Design the pump connection of a rotary vacuum platform; each platform has two, which makes 80 a year. The pump hose arrives with a CF16 flange to ISO 3669, 34 mm across, with six through holes for M4 screws on 27 mm and a copper gasket for a 21.4 mm recess. From behind comes a stainless pipe, 15.9 mm outside and 13.4 mm inside, which ends 3 mm behind the sealing face. Over one of the connections a worm turns, 17.7 mm above the pipe's axis. The joint holds 0.000001 mbar and is baked at 150 C, and helium must be able to reach the gasket from outside once the flanges are closed.

A copper gasket needs a steel edge that bites into it, so the flange is turned from 304L bar with a knife edge at 18.3 mm. The tip lies 0.65 mm under the face, with a flank of 20 degrees.

Six M4 threads run right through the 7.5 mm thickness, so no nuts are needed behind. They start 0.8 mm outside the gasket recess and stay in air.

The pipe sits in a seat 16 mm wide and 4.5 mm deep. Its seam is welded from inside the bore, so the narrow gap around the pipe opens to the air and traps no gas on the vacuum side. The knife edge stands 1.15 mm outside the seat's wall, so solid metal backs it.

Two grooves, 1.6 mm wide, lead helium from the rim to the gasket. They are 0.6 mm deep and so stay above the knife's tip. The 34 mm diameter passes under the worm with 0.7 mm to spare.

The model, in CadQuery:

```python
"""Port flange. CF16 flange, tapped, its face on z = 0."""

from math import radians, tan
import cadquery as cq

EDGE = 0.4
CF16_D, CF16_T, CF16_RECESS, CF16_KNIFE, CF16_CIRCLE, CF16_BOLTS = 34, 7.5, 21.4, 18.3, 27, 6
KNIFE_TIP, KNIFE_FLOOR, KNIFE_ANGLE, KNIFE_BACK = 0.65, 1.2, 20, 0.3
LEAK_GROOVE_W, LEAK_GROOVE_DEPTH = 1.6, 0.6
TUBE_BORE = 13.4
TUBE_SEAT_D = 16
FLANGE_SEAT = 4.5


def knife_edge(bore, knife, recess, face, inward):
    """Section of a CF face from its bore to the top of the gasket recess."""
    foot = KNIFE_TIP + (recess - knife) / 2 * tan(radians(KNIFE_ANGLE))
    depths = [(bore / 2, KNIFE_FLOOR), (knife / 2 - KNIFE_BACK, KNIFE_FLOOR), (knife / 2, KNIFE_TIP), (recess / 2, foot), (recess / 2, 0)]
    return [(r, face + inward * depth) for r, depth in depths]


r, seat = CF16_D / 2, FLANGE_SEAT - CF16_T
flange = (
    cq.Workplane("XZ")
    .polyline([
        *knife_edge(TUBE_BORE, CF16_KNIFE, CF16_RECESS, 0, -1),
        (r - EDGE, 0), (r, -EDGE), (r, EDGE - CF16_T), (r - EDGE, -CF16_T),
        (TUBE_SEAT_D / 2, -CF16_T), (TUBE_SEAT_D / 2, seat), (TUBE_BORE / 2, seat)])
    .close()
    .revolve(360, (0, 0, 0), (0, 1, 0))
    .copyWorkplane(cq.Workplane("XY"))
    .polarArray(CF16_CIRCLE / 2, 180 / CF16_BOLTS, 360, CF16_BOLTS)
    .hole(4)
    # Leak test grooves
    .copyWorkplane(cq.Workplane("XY"))
    .rarray((CF16_D + CF16_RECESS) / 2, 1, 2, 1)
    .rect((CF16_D - CF16_KNIFE) / 2, LEAK_GROOVE_W)
    .cutBlind(-LEAK_GROOVE_DEPTH)
)

result = flange
```
